- First gear of a robot's wrist drives: three per robot, 9,000 a year.
- Datum: the motor's mounting face.
- Motor shaft: 14 mm outside, with an 8 mm bore along it, ending at 16 mm. A 3 mm cross hole lies at 10 mm.
- Mating wheel: module 1, 78 teeth, profile shift −0.4, 20°, 45 mm from the shaft, teeth from 18 to 28 mm. It turns 6.5 times slower.
- The next gear in the train starts at 32 mm.
- 1.8 N m steady, 4.9 N m at peak, reversing, up to 6,000 rpm, in warm oil. No play is allowed between pinion and shaft.

6.5 to 1 against 78 teeth leaves 12. So few teeth would be undercut without a profile shift of about 0.3. I use +0.4, which also balances the wheel's −0.4 and keeps the 45 mm centres.

The root is then only 10.3 mm across, so the pinion can't be bored to fit over a 14 mm shaft. It gets a shank that goes into the shaft instead: 7.98 mm across and 16 mm long. Retaining compound fills the 0.02 mm and leaves no play. At peak it sees 4.9 N m / (377 mm² × 4 mm) = 3.2 MPa. A 3 mm spring pin through shaft and shank backs it up.

The teeth are 12 mm wide, 1 mm past the wheel on each side. 16MnCr5 is turned, cross-drilled and hobbed. Only the teeth are case-hardened, so the drilled shank stays tough. Shank and flanks are ground.

The model, in build123d:

```python
"""Motor pinion. z runs along the shaft, away from the motor, whose mounting face lies at z = 51 (MOTOR_X)."""

import math
from typing import NamedTuple
from build123d import *

X = (1, 0, 0)
Y = (0, 1, 0)
Z = (0, 0, 1)


def on(point, out, spin=0):
    """A frame on a face: z points out of it."""
    return Plane(point, x_dir=Y if out[0] else Z if out[1] else X, z_dir=out).location * Rot(0, 0, spin)


def polar(radius, angle, centre=(0, 0)):
    return centre[0] + radius * math.cos(math.radians(angle)), centre[1] + radius * math.sin(math.radians(angle))


def evenly(count, first=0):
    return [first + 360 * k / count for k in range(count)]


class Holes(NamedTuple):
    at: list  # mouths
    out: tuple  # normal of the face that they enter
    d: float  # major diameter if tapped
    depth: float
    kind: str = "drilled"  # tapped, fine (pitch 1), reamed


class Seat(NamedTuple):
    at: list
    out: tuple
    steps: list  # (diameter, depth), widest first
    groove: tuple = ()  # for a circlip: diameter, depth of its lower flank, width
    pressed: tuple = ()  # numbers of the inner steps that take a ring, and so have a lead-in


class Spur(NamedTuple):
    module: float
    teeth: int
    start: float
    end: float
    shift: float = 0
    backlash: float = 0.025  # off each tooth: a mesh stays free with its centres 0.07 too close

    @property
    def tip(self):
        return self.module * (self.teeth + 2 + 2 * self.shift)


LEAD_IN = 0.5
SNUG = 0.01
PITCH = {3: 0.5, 4: 0.7, 5: 0.8, 6: 1, 8: 1.25, 10: 1.5, 12: 1.75, 16: 2}
PRESSURE_ANGLE = 20
MOTOR_X = 51
MOTOR_PINION = Spur(1, 12, 68, 80, 0.4)
PINION_SHANK = 8 - 2 * SNUG  # bonded into the motor's shaft with retaining compound, which leaves no play; a spring pin backs the bond
PINION_PIN_X = 61


def outline(corners):
    """A flat face from corners (x, y) or (x, y, radius)."""
    points, runs = [Vector(c[0], c[1]) for c in corners], []
    for k, (corner, p) in enumerate(zip(corners, points)):
        if len(corner) < 3:
            runs.append([p])
            continue
        a, b = (points[k - 1] - p).normalized(), (points[(k + 1) % len(points)] - p).normalized()
        half, r = math.acos(a.dot(b)) / 2, corner[2]
        runs.append([p + a * (r / math.tan(half)), p + (a + b).normalized() * (r / math.sin(half) - r), p + b * (r / math.tan(half))])
    edges = []
    for run, after in zip(runs, runs[1:] + runs[:1]):
        edges += [Edge.make_three_point_arc(*run)] if len(run) > 1 else []
        edges.append(Edge.make_line(run[-1], after[0]))
    face = Face(Wire(edges))
    return face if face.normal_at().Z > 0 else -face


def at_z(z):
    return Plane.XY.offset(z)


def turned(profile):
    """A body of revolution about z from corners (radius, z)."""
    return Solid.revolve(Plane.XZ * outline(profile), 360, Axis.Z)


def rod(d, start, end):
    return Solid.make_cylinder(d / 2, end - start, at_z(start))


def steps(start, lengths):
    """Corners (radius, z) along steps of (diameter, end)."""
    ends = [start, *[end for _, end in lengths]]
    return [(d / 2, z) for (d, _), a, b in zip(lengths, ends, ends[1:]) for z in (a, b)]


def chamfered(profile, size=LEAD_IN):
    """An anticlockwise profile with a lead-in on every square outside corner."""
    result = []
    for k, p in enumerate(profile):
        a, b = Vector(*profile[k - 1]) - Vector(*p), Vector(*profile[(k + 1) % len(profile)]) - Vector(*p)
        cut = min(size, 0.4 * a.length, 0.4 * b.length)
        if p[0] and cut > 0.15 and abs(a.dot(b)) < 1e-6 and a.cross(b).Z < 0:
            result += [tuple(Vector(*p) + v.normalized() * cut)[:2] for v in (a, b)]
        else:
            result.append(p)
    return result


def stepped(start, outside, bore=None):
    """The profile of a turned piece from its steps outside and inside."""
    return chamfered(steps(start, outside) + steps(start, bore or [(0, outside[-1][1])])[::-1])


def pitch_of(holes):
    return {"tapped": PITCH.get(holes.d), "fine": 1}.get(holes.kind, 0)


def pilot_of(holes):
    """Diameter, depth and point length of the drill that comes first."""
    if holes.kind == "reamed":
        d, depth = round(holes.d, 1) - (0.25 if holes.d > 13 else 0.2), holes.depth + 1
    else:
        d, depth = round(holes.d - pitch_of(holes) + 0.001, 1), holes.depth + 3 * pitch_of(holes)
    return d, depth, 0 if d > 20 else 0.3 * d


def machine(*features):
    """Cuts seats and holes into the part that is being built."""
    tools = []
    for f in features:
        if isinstance(f, Seat):
            wall = [(r, -z) for r, z in steps(0, f.steps)]
            for k in reversed(f.pressed):
                (r, z), size = wall[2 * k], inner_lead_in(f, k)
                wall[2 * k:2 * k + 1] = [(r + size, z), (r, z - size)]
            r = wall[0][0]
            mouth = [(r + LEAD_IN, 1), (r + LEAD_IN, 0), (r, -LEAD_IN)] if has_lead_in(f) else [(r, 1)]
            tool = turned([(0, 1), *mouth, *wall[1:], (0, wall[-1][1])])
            if f.groove:
                tool += rod(f.groove[0], -f.groove[1], f.groove[2] - f.groove[1])
        else:
            d, depth, point = pilot_of(f)
            wall = [(f.d / 2, 0.5), (f.d / 2, -f.depth)] + ([(d / 2, -f.depth), (d / 2, -depth)] if depth > f.depth else [])
            tool = turned([(0, 0.5), *wall, (0, -depth - point)])
        tools += [on(p, f.out) * tool for p in f.at]
    add(tools, mode=Mode.SUBTRACT)


def has_lead_in(seat):
    return seat.steps[0][0] > 20 and (seat.steps[0][1] > 2 or 1 in seat.pressed)


def inner_lead_in(seat, k):
    return min(LEAD_IN, 0.4 * (seat.steps[k - 1][0] - seat.steps[k][0]))


def half_tooth(gear, radius):
    """Half the angle that an involute tooth takes at a radius, in degrees."""
    angle, pitch = math.radians(PRESSURE_ANGLE), gear.module * gear.teeth / 2
    there = math.acos(min(pitch * math.cos(angle) / radius, 1))
    thick = gear.module * (math.pi / 2 + 2 * gear.shift * math.tan(angle)) - gear.backlash
    return math.degrees(thick / (2 * pitch) + math.tan(angle) - angle - math.tan(there) + there)


def tooth_gap(gear, root, tip):
    """The gap between two teeth, centred on +x and open beyond the tips."""
    base = gear.module * gear.teeth / 2 * math.cos(math.radians(PRESSURE_ANGLE))
    low = base if base > root + 0.05 else root
    radii = [low + (tip + 0.15 - low) * share for share in (0, 0.1, 0.3, 0.62, 1)]
    flank = [polar(r, 180 / gear.teeth - half_tooth(gear, r)) for r in (root, *radii)]
    edges = []
    for side in (1, -1):
        points = [(x, side * y) for x, y in flank]
        edges += [Edge.make_line(*points[:2])] if low > root else []
        edges += [Edge.make_three_point_arc(*points[1:4]), Edge.make_three_point_arc(*points[3:]), Edge.make_line(points[-1], (tip + gear.module, 0))]
    return Face(Wire([*edges, Edge.make_line(flank[0], (flank[0][0], -flank[0][1]))]))


def hob(gear):
    """Cuts spur teeth, the first one on +x."""
    gap = tooth_gap(gear, gear.tip / 2 - 2.25 * gear.module, gear.tip / 2)
    cutter = Solid.extrude(Pos(0, 0, gear.start) * gap, (0, 0, gear.end - gear.start))
    add([Rot(0, 0, a) * cutter for a in evenly(gear.teeth, 180 / gear.teeth)], mode=Mode.SUBTRACT)


def pin_hole(across, z):
    return Holes([(across / 2, 0, z)], X, 3, across)


def motor_pinion_profile():
    return stepped(MOTOR_X + 1, [(PINION_SHANK, MOTOR_PINION.start), (MOTOR_PINION.tip, MOTOR_PINION.end)])


MOTOR_PINION_PIN = pin_hole(PINION_SHANK, PINION_PIN_X)

with BuildPart() as pinion:
    add(turned(motor_pinion_profile()))
    machine(MOTOR_PINION_PIN)
    hob(MOTOR_PINION)

result = pinion.part
```
